- When the pawls of a pipe cutter let go, this spring throws the blade open through 92°.
- Datum: blade pivot, seen from the front, in the blade's mid-plane; x toward the handles, y up.
- It goes round a boss on the case, 10.7 mm across at the blade end and 11.2 at the root. Depth free for it: 1.6 to 7.1 mm in front of mid-plane.
- Fixed end: a post about 4.8 mm across at (4.2, -11.8).
- Moving end: a 3.7 mm hole through the 2.9 mm blade, 12 mm from the pivot, at 45° when shut and -47° when open.
- Friction on the blade is estimated at 30 to 60 N mm.
- One full swing per cut; it is stored wound, with the blade shut.
- Greased, not sealed.
- 50,000 a year.

The depth of 5.5 mm sets the wire. Four turns of 1 mm spring wire, with a gap of 0.05 mm, take 5.2 mm. The coil's mean diameter is 12.6 mm when shut, so its inside, 11.6 mm, clears the boss while it is wound tightest.

It is wound up by 130° with the blade shut and still by 38° with it open. At E d⁴ / (64 D N), with 4.2 turns counting the legs, that gives about 138 and 40 N mm. The open end falls within the estimated friction, so the last degrees rely on the blade's momentum and need a test. More wind-up would cost life: 138 N mm already bends the wire to 32 × 138 / π = 1400 MPa.

One straight leg lies against the post. The other ends in a 3.2 mm hook, bent at 1.5 wire diameters, which drops into the blade's hole during assembly. The spring is coiled on a wire former.

The model, in CadQuery:

```python
"""Blade spring, drawn as it lies with the blade shut.

The origin is on the pivot's axis, 6.4 mm in front of the blade's mid-plane, level with
the centre line of the front leg; x toward the handles, y up, z out of the front.
"""

from math import cos, radians, sin
import cadquery as cq


def polar(r, angle, centre=(0, 0)):
    return (centre[0] + r * cos(radians(angle)), centre[1] + r * sin(radians(angle)))


HOOK_L = 3.2
HOOK_BEND = 1.5
SPRINGS = {
    "Blade spring": (1, 6.3, 4, (-117.9, 12), (69.5, 10.8), 130),
    "Drive spring": (0.7, 2.7, 5, (37.6, 13.5), (6.2, 9), 72),
    "Holding spring": (0.7, 3.05, 5, (0.6, 6.5), (-6.1, 9.5), 80),
    "Handle spring": (1.4, 5.8, 3, (-32.6, 15.6), (3.5, 8), 52),
    "Rest spring": (1.9, 9.5, 2, (10, 14.4), (-26.4, 15), 33),
}
COIL_GAP = 0.05


def spring_sweep(name):
    wire, radius, turns, first, last, preload = SPRINGS[name]
    return 360 * turns + (last[0] - first[0] - 180) % 360


def spring_legs(name):
    """Ends of the legs' centre lines: the first runs into the front of the coil, the last leaves its back."""
    wire, radius, turns, first, last, preload = SPRINGS[name]
    start, end, length = polar(radius, first[0] + 90), polar(radius, last[0] - 90), (wire + COIL_GAP) * spring_sweep(name) / 360
    return (
        (cq.Vector(*polar(first[1], first[0], start), 0), cq.Vector(*start, 0)),
        (cq.Vector(*end, -length), cq.Vector(*polar(last[1], last[0], end), -length)),
    )


name = "Blade spring"
hook = HOOK_L

wire, radius, turns, (heading, _) = SPRINGS[name][:4]
(tail, start), (end, tip) = spring_legs(name)
coil = (
    cq.Wire.makeHelix(wire + COIL_GAP, -end.z, radius)
    .mirror("XY")
    .rotate(cq.Vector(0, 0, 0), cq.Vector(0, 0, 1), heading + 90)
)

# The last leg turns down into the hook
bend = HOOK_BEND * wire
along, down = (tip - end).normalized(), cq.Vector(0, 0, -1)
bend_start, bend_end = tip - along * bend, tip + down * bend

path = cq.Wire.assembleEdges(
    [
        cq.Edge.makeLine(tail, start),
        *coil.Edges(),
        cq.Edge.makeLine(end, bend_start),
        cq.Edge.makeTangentArc(bend_start, along, bend_end),
        cq.Edge.makeLine(bend_end, tip + down * hook),
    ]
)

result = (
    cq.Workplane(cq.Plane(origin=tail, xDir=cq.Vector(0, 0, 1), normal=start - tail))
    .circle(wire / 2)
    .sweep(path, transition="transformed")
)
```
